Two motor brackets of an underwater thruster pair stand on the back of this piece, which joins them to each other and to the vehicle. With x from the centre line and heights from the foot line, the brackets' hole groups centre on x −42 and +32: M3 threads at ±9 and height 45.5, and at 0 and height 40; a second such set 20.5 mm lower for the vehicle's screws; and a 3 mm dowel at 0 and height 23.5.

Thrust of up to 88 N acts along the height, 35.5 mm behind the back face. Six more vehicle screws, M3, pass at x 0 and ±10.5, heights 7 and 38, and two motor leads need a 36 × 21 mm window centred at height 24. A front plate covers x −24 to 20; its 3 mm lugs run back at x −41.5 to −26.5 and 22.5 to 41.5, undersides at height 49. Salt water; 500 a year.

Everything mates on two parallel faces, so a flat plate does the job: 5052-H32, 3 mm thick, laser-cut without a bend and anodised. If one vehicle screw took all 88 N, it would press the sheet with 88 / (3 × 3) = 10 MPa. The thrust's lever loads it harder: if the crossbars alone held the plate, their two rows of screws, 31 mm apart, would take 88 × 35.5 / 31 = 101 N each. Over the 7.5 mm from wing to screw, that can bend the upper bar, of whose 7 mm the screw's hole leaves 3.4, with up to 101 × 7.5 / (3.4 × 3² / 6) = 149 MPa; 5052-H32 is sure to bear only 130 MPa. So the crossbars must not hold the plate alone: the vehicle's screws through the wings, straight into the brackets' threads, must be fitted too.

Two wings carry the brackets, and two crossbars above and below the lead window join them. Each bracket is placed by its dowel in a 3.1 mm hole and turned true by three close 3.2 mm screw holes. Only 0.75 mm of metal parts the dowel's hole from the vehicle's hole 4 mm below it, too thin to laser reliably in 3 mm sheet, so the two dowel holes are drilled after cutting, before the plate is anodised. The vehicle's screws through the wings get 3.4 mm, because they locate nothing. The crossbar holes are 3.6 mm, so that a screw lined up by the front plate also passes here.

Open notches let the lugs through, with 0.5 mm beside them and 0.3 mm below, so the lugs rest on the brackets and not on this plate. Each wing has one more 3.4 mm hole near its lower end for the vehicle.

The model, in build123d:

```python
"""Base. Two wings and two crossbars. The holes of 3.4 and 3.6 mm take the vehicle's M3 screws."""

from build123d import *

AXIS_X = 37
AXES = (-AXIS_X, AXIS_X)
M3_CLOSE = 3.2
M3_CLEAR = 3.4
LEAD_IN = 0.5
SHEET, BEND_R = 3, 3
BEND_AT = 55  # the front plate's lugs, called tabs below, start to bend back here
TAB_UNDER = BEND_AT - BEND_R - SHEET
TAB_OUTER = 41.5
RELIEF = 2.5
STRIP_LEFT, STRIP_RIGHT = -24, 20
FRAME_TOP = 137
WINDOW_X, WINDOW_R = 18, 6
BAR_TOP = 41.5
BAR_HOLE_PITCH = 10.5
BAR_HOLES_AT = (7, 38)
BAR_HOLE_BEHIND = 3.6  # the base's holes are wider, so that a screw passes both plates
BRIDGE = 3
TIE_OPENING = [(WINDOW_X, BAR_TOP, 5), (18.5, 62.5, 6), (26.5, 67, 5), (26.5, 106, 5), (18.5, 110, 4), (18.5, FRAME_TOP - BRIDGE, 6)]
CABLE_WINDOW_AT, CABLE_WINDOW_H = 24, 21
WING_DROP = 1
TAB_GAP, TAB_OVER = 0.5, 0.3  # beside and under a tab, where it passes the base
HORN_TOP, TONGUE_TOP = BEND_AT + 0.5, 58  # the wing rises on either side of the tab
WING_EDGE = [(52.5, -WING_DROP, 6), (57, 13, 50), (57, 38, 40), (54, 49.5, 6), (45, 52.5, 3), (43.5, HORN_TOP, 0.5)]
GROUP_X = -5  # one bracket serves both sides, so both hole groups stand to the left of their axes
GROUP_HALF, GROUP_DIP = 9, 5.5
WING_SCREWS_AT, WING_SPARES_AT, WING_DOWEL_AT, WING_END_HOLE_AT = 45.5, 25, 23.5, 2
DOWEL_HOLE = 3.1


def mirrored(corners):
    return [(-x, y, r) for x, y, r in reversed(corners)]


def outline(corners):
    """A sketch through corners (x, y, radius)."""
    with BuildSketch() as sketch:
        Polygon(*[corner[:2] for corner in corners], align=None)
        for x, y, radius in corners:
            if radius:
                fillet(sketch.vertices().sort_by_distance((x, y, 0))[0], radius)
    return sketch.sketch


def wing_group(x, height):
    return [(x + GROUP_X - GROUP_HALF, height), (x + GROUP_X, height - GROUP_DIP), (x + GROUP_X + GROUP_HALF, height)]


BAR_HOLES = [(k * BAR_HOLE_PITCH, height) for height in BAR_HOLES_AT for k in (-1, 0, 1)]


def wing_corners(strip):
    """One wing, from the strip's edge round to the crossbar, with the notch that the front plate's tab passes through."""
    outer, inner, floor = TAB_OUTER + TAB_GAP, strip + RELIEF - TAB_GAP, TAB_UNDER - TAB_OVER
    return [(strip, 0, 0), (strip, -WING_DROP, 0.5), *WING_EDGE, (outer, HORN_TOP, 0.5), (outer, floor, 0), (inner, floor, 0), (inner, TONGUE_TOP, 1),
            (WINDOW_X + LEAD_IN, TONGUE_TOP, 1), TIE_OPENING[0]]


def base_sketch():
    with BuildSketch() as sketch:
        add(outline(wing_corners(STRIP_RIGHT) + mirrored(wing_corners(-STRIP_LEFT))))
        with Locations((0, CABLE_WINDOW_AT)):
            RectangleRounded(2 * WINDOW_X, CABLE_WINDOW_H, WINDOW_R, mode=Mode.SUBTRACT)
        with Locations(*BAR_HOLES):
            Circle(BAR_HOLE_BEHIND / 2, mode=Mode.SUBTRACT)
        for x in AXES:
            with Locations(*wing_group(x, WING_SCREWS_AT)):
                Circle(M3_CLOSE / 2, mode=Mode.SUBTRACT)  # they clock the bracket about its dowel
            with Locations(*wing_group(x, WING_SPARES_AT), (x + GROUP_X, WING_END_HOLE_AT)):
                Circle(M3_CLEAR / 2, mode=Mode.SUBTRACT)
    return sketch.sketch


with BuildPart() as base:
    extrude(base_sketch(), SHEET)
    with Locations(*[(x + GROUP_X, WING_DOWEL_AT) for x in AXES]):
        Hole(DOWEL_HOLE / 2)

result = base.part
```
